This piece closes the underside of a tiny model-truck servo. Datum: middle of the base, z up, x towards the motor, in mm.

- Case above: meets it at z 4, 16 × 8.2, corners 0.4. Sealant fills the seam.
- Control board: z 2.2 to 2.8, x −7.2 to 2.1, y ±3.3, cut away to a radius of 1.1 round each upper screw and 3.1 round the motor's axis. Ribs from above press on its long edges at x −5.5 and 0.5; support it there.
- Motor: 6 across at x 3.94, ending at z 1.2.
- M1 thread-forming screws: two from above at x −6.9, y ±3, tips at z 2; two from below at x 6.9, y ±3, heads 1.7 × 0.6, not to stand proud.
- Lead: three 0.8 cores side by side, 2.5 wide, leaving at x −8 on z 1.3, under a 2.5 wide tongue. Sealant must surround them. A 3.8 wide glue block inside takes pulls.

IP67; 50,000 a year.

The cover is a shallow tray with a board to clamp, so thin walls must stay stiff and true in damp. I mould it in PBT-GF30, with 0.7 mm walls, a 0.8 mm floor and 0.5° draft, parted at the rim.

Four ledges reach 0.6 mm in from the walls and stop at z 2.2, opposite the ribs. A crescent under the motor's rim ends at z 1.1, 0.1 mm clear, and catches the motor if its joint lets go.

The upper screws form their threads in 0.8 mm pilots in posts of 1 mm radius. The pilots are blind, ending at z 1.45, so no water enters there. The lower heads sink into open corners 0.6 mm deep.

The lead's notch is 2.6 mm wide. On its inner half a 0.35 mm rebate gives the sealant room round the cores. It widens the opening to 3.3 mm, which leaves the glue block 0.25 mm of wall a side.

The part in CadQuery (millimetres):

```python
"""Bottom cover."""

import math
import cadquery as cq

CASE_L, CASE_W, CORNER_R = 16, 8.2, 0.4
LOW_SEAM = 4
HIGH_SEAM = 10
WALL, FLOOR = 0.7, 0.8
ROOM_L, ROOM_W = CASE_L - 2 * WALL, CASE_W - 2 * WALL
DRAFT = 0.5
EDGE_R = 0.15
NOTCH_W, NOTCH_Z = 2.6, 1.3
END_PLAY = 0.1
LEAD_IN = 0.3
SCREW_X, SCREW_Y = 6.9, 3
SCREW_HEAD_D = 1.7
TOP_SEAT, BOTTOM_SEAT, RECESS_R = 16, 0.6, 0.95
SCREW_CLEAR_D = 1.1
SCREW_PILOT_D = 0.8
POST_R = 1
TOP_SCREW_L = 14
TIP_ROOM = 0.55
CENTRES = 3.92  # 0.02 over nominal, for backlash
OUTPUT_X = -3.9
PIN_X = OUTPUT_X + CENTRES
MOTOR_X = PIN_X + CENTRES
LEAD_SEAL = WALL / 2  # width and depth of the rebate round the lead and its tongue
DECK_UNDER = HIGH_SEAM - FLOOR
MOTOR_L = 8
MOTOR_ROOM_R = 3.15
MOTOR_SEAT_W = 0.7
MOTOR_SEAT_HALF = 80
BOARD_Z = 2.2
LEDGES, LEDGE_W = [(0.5, 2), (-5.5, 0.5)], 0.6
# The seam, looking down into the cover
SEAM_DOWN = cq.Plane(origin=(0, 0, LOW_SEAM), xDir=(1, 0, 0), normal=(0, 0, -1))


def polar(radius, degrees):
    return radius * math.cos(math.radians(degrees)), radius * math.sin(math.radians(degrees))


def screw_places(*ends):
    return [(end * SCREW_X, side * SCREW_Y) for end in ends for side in (-1, 1)]


def recesses(end):
    """The two open corners in which the heads of the case screws lie."""
    return (
        cq.Workplane("XY")
        .pushPoints([(x + end * RECESS_R, y + math.copysign(RECESS_R, y)) for x, y in screw_places(end)])
        .box(4 * RECESS_R, 4 * RECESS_R, BOTTOM_SEAT, centered=(True, True, False))
        .edges("|Z")
        .fillet(SCREW_HEAD_D / 2)
    )


def board_room():
    """The room for board, wires and motor, between the screw posts"""
    depth = LOW_SEAM - FLOOR
    posts = (
        cq.Workplane(SEAM_DOWN)
        .pushPoints(screw_places(-1))
        .circle(POST_R)
        .extrude(depth, taper=-DRAFT)
    )
    return (
        cq.Workplane(SEAM_DOWN)
        .moveTo((MOTOR_X - ROOM_L / 2) / 2, 0)
        .rect(ROOM_L / 2 + MOTOR_X, ROOM_W)
        .extrude(depth, taper=DRAFT)
        .moveTo(MOTOR_X, 0)
        .circle(MOTOR_ROOM_R)
        .extrude(depth, taper=DRAFT)
        .cut(posts)
    )


def lead_rebate(longer=0.0):
    """The sealant's room in the cover, round the inner half of the lead's notch"""
    return (
        cq.Workplane(SEAM_DOWN)
        .moveTo(-ROOM_L / 2 - LEAD_SEAL + (LEAD_SEAL + longer) / 2, 0)
        .rect(LEAD_SEAL + longer, NOTCH_W + 2 * LEAD_SEAL)
        .extrude(LOW_SEAM - NOTCH_Z + LEAD_SEAL, taper=DRAFT)
    )


def make_bottom_cover():
    case_outline = cq.Sketch().rect(CASE_L, CASE_W).vertices().fillet(CORNER_R)
    cover = (
        cq.Workplane(SEAM_DOWN)
        .placeSketch(case_outline)
        .extrude(LOW_SEAM, taper=DRAFT)
        .faces("<Z")
        .edges()
        .fillet(EDGE_R)
        .cut(recesses(1))
    )

    # Room for board and motor, with a lead-in, four ledges for the board and a catch under the motor's rim
    lead_in = (
        cq.Workplane(SEAM_DOWN)
        .moveTo((POST_R - SCREW_X + MOTOR_X) / 2, 0)
        .rect(SCREW_X - POST_R + MOTOR_X, ROOM_W + LEAD_IN)
        .extrude(LEAD_IN, taper=30)
        .moveTo(MOTOR_X, 0)
        .circle(MOTOR_ROOM_R + LEAD_IN / 2)
        .extrude(LEAD_IN, taper=30)
    )
    cover = cover.cut(board_room()).cut(lead_in)
    for x, length in LEDGES:
        ledges = (
            cq.Workplane("XY", origin=(0, 0, FLOOR))
            .pushPoints([(x, side * (ROOM_W - LEDGE_W + WALL / 2) / 2) for side in (-1, 1)])
            .rect(length + 2 * LEAD_IN, LEDGE_W + WALL / 2)
            .extrude(BOARD_Z - FLOOR, taper=DRAFT)
        )
        cover = cover.union(ledges)
    inner, outer = MOTOR_ROOM_R - MOTOR_SEAT_W, MOTOR_ROOM_R + WALL / 2
    seat = (
        cq.Workplane("XY", origin=(MOTOR_X, 0, FLOOR))
        .moveTo(*polar(outer, -MOTOR_SEAT_HALF))
        .threePointArc(polar(outer, 0), polar(outer, MOTOR_SEAT_HALF))
        .lineTo(*polar(inner, MOTOR_SEAT_HALF))
        .threePointArc(polar(inner, 0), polar(inner, -MOTOR_SEAT_HALF))
        .close()
        .extrude(DECK_UNDER - MOTOR_L - END_PLAY - FLOOR)
    )
    cover = cover.union(seat)

    # Notch for the lead
    notch = cq.Workplane("XY", origin=(-CASE_L / 2, 0, NOTCH_Z)).box(
        3 * WALL, NOTCH_W, LOW_SEAM, centered=(True, True, False)
    )
    cover = cover.cut(notch).cut(lead_rebate(LEAD_IN))

    # Pilots of the top screws, clearance holes of the bottom screws
    pilot_angle = 2 * math.degrees(math.atan((SCREW_CLEAR_D - SCREW_PILOT_D) / 2 / LEAD_IN))
    return (
        cover.copyWorkplane(cq.Workplane("XY", origin=(0, 0, LOW_SEAM)))
        .pushPoints(screw_places(-1))
        .cskHole(
            SCREW_PILOT_D,
            SCREW_CLEAR_D,
            pilot_angle,
            depth=LOW_SEAM - (TOP_SEAT - TOP_SCREW_L - TIP_ROOM),
        )
        .pushPoints(screw_places(1))
        .hole(SCREW_CLEAR_D, LOW_SEAM)
    )


result = make_bottom_cover()
```
